- The first moving link of a robot arm. It turns on J1 (vertical) and carries J2 (horizontal).
- Datum: J1's axis and the arm's foot plane. J2 runs along y at x = 40, z = 330.
- J1's drive meets it from below at z = 196: body 82 mm across, eight M5 on a 102 mm circle. The drive reaches up to z = 265 inside.
- J2's drive enters from +y: 112 mm across down to a seat at y = 27, then 82 mm across, ending at y = -42; eight M5 on a 102 mm circle.
- A 52 x 7 mm ball bearing, opposite, lies between y = -67 and -74.
- The next link's two legs swing past at y = ±76.5, from -100° to 145° about J2.
- Two M6 threads on the -y side, 24 mm apart at z = 230, take equipment.
- A cable bundle rises through J1 and leaves through the bearing's bore; hands must reach it.
- Peaks: 150 Nm at J1, 233 Nm at J2.
- Indoors, painted. 20 a year.

It has to be a hollow elbow that holds two drives at right angles and a cable bundle between them. Sand-cast A356 gives that in one piece, and at 20 a year a pattern and one core are all the tooling.

A round neck, 156 mm across, runs up into a barrel of 62 mm radius and 148 mm length. That leaves 2.5 mm to each swinging leg. Flats bring the neck down to 151 mm where the legs pass it, which leaves only 1 mm. A sand casting can stray by as much, so from z = 238 up both flats are skimmed to 75.5 mm from the middle, in the same settings as the barrel's seats. Below that the leg's rounded edge stays 3 mm off, and the flats are left as cast. On the -y side the equipment pad stands on the flat, and the cutter takes the pad's top 2 mm off in the same straight pass. The pad's face is at y = -78, past the leg's inner face; with J2 at -100° the leg's rounded edge clears it by only 1.8 mm, so this face is skimmed to y = -78 as well. For these cuts the casting has up to 2.5 mm of stock on the neck and 2 mm on the pad. Equipment must keep within the pad's length and below z = 234, or the leg strikes it. Walls are mostly 4.5 to 7 mm and the sides have 1.2° of draft.

Four sides are milled: the neck's foot, the seats in both barrel ends, with the neck's flats and the equipment pad below them, and a pad on the back. The J2 recess is 112 mm wide down to its seat. J2's peak puts 233 / 0.051 / 8 = 570 N on each M5 screw; friction under 6 kN of preload holds about 900 N. The bearing's bore is 0.02 mm under size, for a press fit.

The back slopes at 45° and has a 58 mm window, through which the cables are reached. Four tapped holes round it, 10 mm deep, take a 1.5 mm lid with M4 x 8 screws. They are 60 mm apart along the slope and 42 mm across. At 60 mm across, the upper one on the +y side would break into J2's recess about 7 mm down, and a longer screw would press on the drive; at 42 mm it ends in the solid ring behind the drive's seat. The upper one on the -y side comes out in the hollow barrel after 8 mm, 15 mm short of the drive. The lid's designer is asked for holes 60 x 42 mm apart to match.

CAD program (CadQuery, mm):

```python
"""Shoulder."""

import math
import cadquery as cq

PRESS = 0.02  # interference of pressed seats

J2_X = 40
J2_Z = 330
WALL, STOCK, DRAFT = 5, 2, 1.2  # of the castings

# the drive of size 32
DRIVE_D, DRIVE_LENGTH, DRIVE_CUP, DRIVE_FLANGE = 112, 43, 82, 5
DRIVE_BOLTS = dict(radius=102 / 2, startAngle=22.5, angle=360, count=8)
DRIVE_M = 5

NECK_R, NECK_Z, NECK_FLOOR = 78, 196, 12
NECK_LEDGE, NECK_HALF = 243, 55
NECK_FLAT, NECK_FLAT_Z, NECK_SKIM_Z = 75.5, 219, 238  # the flats are milled from skim_z up, where the legs pass
PAD_Z, PAD_LENGTH, PAD_W, PAD_HOLE = 230, 46, 20, 12  # equipment pad
BARREL_HALF = 74
J2_BARREL_R = 62
SLOPE_ANGLE, SLOPE_WINDOW, SLOPE_ALONG, SLOPE_LID = 45, 58, -46, 74
SLOPE_SCREWS = (2 * 30, 2 * 21)  # the upper screw at y = 21 ends behind J2's seat
LEG_PAD = 75
TRUNNION_BEARING = (40, 52, 7)

J2_SEAT = LEG_PAD - DRIVE_LENGTH - DRIVE_FLANGE


def shoulder_back(out=0):
    """The middle of the sloping back, which runs into the barrel; z looks out of it."""
    angle = math.radians(SLOPE_ANGLE)
    along = (math.cos(angle), 0, math.sin(angle))
    outward = (-math.sin(angle), 0, math.cos(angle))
    j2 = cq.Plane((J2_X, 0, J2_Z), along, outward)
    middle = j2.toWorldCoords((SLOPE_ALONG, 0, J2_BARREL_R - 10 + out))
    return cq.Workplane(cq.Plane(middle, along, outward))


def lid_seat():
    return shoulder_back(9)


def j2_round(d, start, end):
    """A cylinder about J2, from y = start to y = end."""
    return cq.Workplane("XZ", origin=(J2_X, start, J2_Z)).circle(d / 2).extrude(start - end)


def lead_in(point, inward, d, size=0.5):
    return cq.Solid.makeCone(d / 2 + size, d / 2 - size, 2 * size, cq.Vector(*point), cq.Vector(*inward))


def neck_form(inset, bottom):
    # the neck's outline seen along J2
    back = shoulder_back(-inset).plane
    low, high = [back.toWorldCoords((u, 0, 0)) for u in (-90, 40)]
    side = (
        cq.Workplane("XZ")
        .polyline([(low.x, bottom), (NECK_R + 5, bottom), (NECK_R + 5, J2_Z), (high.x, high.z), (low.x, low.z)])
        .close()
        .extrude(NECK_R + 1, taper=DRAFT)
        .mirror("XZ", union=True)
    )
    half, ledge = NECK_HALF - inset, NECK_LEDGE - inset
    ledges = (
        cq.Workplane("YZ", origin=(-90, 0, 0))
        .polyline([(half, ledge + 0.5), (90, ledge - 0.5), (90, 400), (half, 400)])
        .close()
        .extrude(180)
        .edges(cq.selectors.NearestToPointSelector((0, half, ledge + 0.5)))
        .fillet(4)
        .mirror("XZ", union=True)
    )
    return (
        cq.Workplane("XY", origin=(0, 0, bottom - 5))
        .circle(NECK_R - inset)
        .extrude(200)
        .intersect(side)
        .cut(ledges)
    )


def shoulder_skin():
    flats = (
        cq.Workplane("YZ", origin=(-40, 0, 0))
        .polyline([(NECK_FLAT, NECK_FLAT_Z), (80, NECK_FLAT_Z - 4), (80, NECK_SKIM_Z + 1), (NECK_FLAT, NECK_SKIM_Z)])
        .close()
        .extrude(80)
        .mirror("XZ", union=True)
    )  # higher up, the neck's round is the stock
    pad = (
        cq.Workplane("XZ", origin=(0, WALL - NECK_R, PAD_Z))
        .slot2D(PAD_LENGTH, PAD_W)
        .extrude(WALL + STOCK, taper=3)
    )
    end_r = J2_BARREL_R - BARREL_HALF * math.tan(math.radians(DRAFT))
    barrel = (
        cq.Workplane("YZ", origin=(J2_X, 0, J2_Z))
        .polyline([(-BARREL_HALF, 0), (-BARREL_HALF, -end_r), (0, -J2_BARREL_R), (BARREL_HALF, -end_r), (BARREL_HALF, 0)])
        .close()
        .revolve(360, (0, 0, 0), (1, 0, 0))
    )

    # stop lug
    x0, x1, z0, z1 = 70, NECK_R + 7, NECK_Z - STOCK, NECK_Z + 26
    lug = (
        cq.Workplane("XZ", origin=((x0 + x1) / 2, 0, (z0 + z1) / 2))
        .rect(x1 - x0 - 2 * 2, z1 - z0 - 2 * 2)
        .offset2D(2)
        .extrude(20, taper=DRAFT)
        .mirror("XZ", union=True)
    )

    # seat of the lid
    a = SLOPE_LID / 2 + 3
    c = a - 6
    lid = lid_seat().plane
    roof = (
        cq.Workplane(cq.Plane(lid.toWorldCoords((-50, 0, 0)), lid.yDir, lid.xDir))
        .polyline([(-45, -14), (45, -14), (45, STOCK), (0, STOCK + 1), (-45, STOCK)])
        .close()
        .extrude(100)
    )
    seat = (
        shoulder_back(-4)
        .polyline([(c, -a), (a, -c), (a, c), (c, a), (-c, a), (-a, c), (-a, -c), (-c, -a)])
        .close()
        .extrude(18, taper=DRAFT)
        .intersect(roof)
    )
    return (
        neck_form(0, NECK_Z - STOCK - 1.5)
        .cut(flats)
        .union(pad)
        .union(barrel)
        .union(lug)
        .union(seat)
    )


def shoulder_room():
    return (
        neck_form(WALL + 1, NECK_Z + NECK_FLOOR - 1)
        .cut(j2_round(2 * J2_BARREL_R - 3, J2_SEAT - 12, J2_SEAT + 58))
        .union(j2_round(2 * (J2_BARREL_R - WALL - 2), J2_SEAT - 12, 10 - BARREL_HALF))
        .union(j2_round(DRIVE_CUP - 2 * STOCK, 0, BARREL_HALF))
        .union(j2_round(DRIVE_D - 2 * STOCK, J2_SEAT + STOCK, BARREL_HALF))
        .union(j2_round(TRUNNION_BEARING[1] - 7, 0, -BARREL_HALF))
        .union(cq.Workplane("XY", origin=(0, 0, NECK_Z - 6)).circle(DRIVE_CUP / 2 - STOCK).extrude(30))
        .union(shoulder_back(-15).circle(SLOPE_WINDOW / 2).extrude(30))
    )


def barrel_seats(body):
    """The drive's seat from +y and the trunnion bearing's from -y."""
    _, outside, width = TRUNNION_BEARING
    bolts = (
        cq.Workplane("XZ", origin=(J2_X, J2_SEAT, J2_Z))
        .polarArray(**DRIVE_BOLTS)
        .circle(DRIVE_M / 2)
        .extrude(13)
    )
    return (
        body.cut(j2_round(DRIVE_CUP + 1, BARREL_HALF, J2_SEAT - 13))
        .cut(j2_round(DRIVE_D, BARREL_HALF, J2_SEAT))
        .cut(bolts)
        .cut(j2_round(outside - 4, -BARREL_HALF, -BARREL_HALF + 11))
        .cut(j2_round(outside - PRESS, -BARREL_HALF, -BARREL_HALF + width))
        .cut(lead_in((J2_X, BARREL_HALF, J2_Z), (0, -1, 0), DRIVE_D))
        .cut(lead_in((J2_X, -BARREL_HALF, J2_Z), (0, 1, 0), outside))
    )


shoulder = shoulder_skin().cut(shoulder_room())
shoulder = shoulder.cut(
    cq.Workplane("XY", origin=(0, 0, NECK_Z - 10)).box(200, 200, 10, centered=(True, True, False))
)

# the flats, and with them the equipment pad's top
shoulder = shoulder.cut(
    cq.Workplane("XY", origin=(0, NECK_FLAT, NECK_SKIM_Z))
    .box(80, 82 - NECK_FLAT, 260 - NECK_SKIM_Z, centered=(True, False, False))
    .mirror("XZ", union=True)
)
# the equipment pad's face
shoulder = shoulder.cut(
    cq.Workplane("XY", origin=(0, -82, NECK_FLAT_Z))
    .box(80, 82 - NECK_R, 260 - NECK_FLAT_Z, centered=(True, False, False))
)

neck_face = cq.Workplane("XY", origin=(0, 0, NECK_Z))
shoulder = (
    shoulder.cut(neck_face.circle(DRIVE_CUP / 2).extrude(NECK_FLOOR + 2))
    .cut(lead_in((0, 0, NECK_Z), (0, 0, 1), DRIVE_CUP))
    .cut(
        cq.Workplane("XY", origin=(0, 0, NECK_Z))
        .polarArray(**DRIVE_BOLTS)
        .circle(DRIVE_M / 2)
        .extrude(NECK_FLOOR + 2)
    )
)
shoulder = barrel_seats(shoulder)

shoulder = shoulder.cut(
    cq.Workplane("XZ", origin=(0, -NECK_R, PAD_Z))
    .pushPoints([(PAD_HOLE, 0), (-PAD_HOLE, 0)])
    .circle(6 / 2)
    .extrude(-11)
)

lid_clearance = SLOPE_LID + 10
shoulder = shoulder.cut(
    lid_seat().rect(lid_clearance - 2 * 6.5, lid_clearance - 2 * 6.5).offset2D(6.5).extrude(6)
).cut(
    lid_seat().rarray(*SLOPE_SCREWS, 2, 2).circle(2).extrude(-10)
)

result = shoulder
```
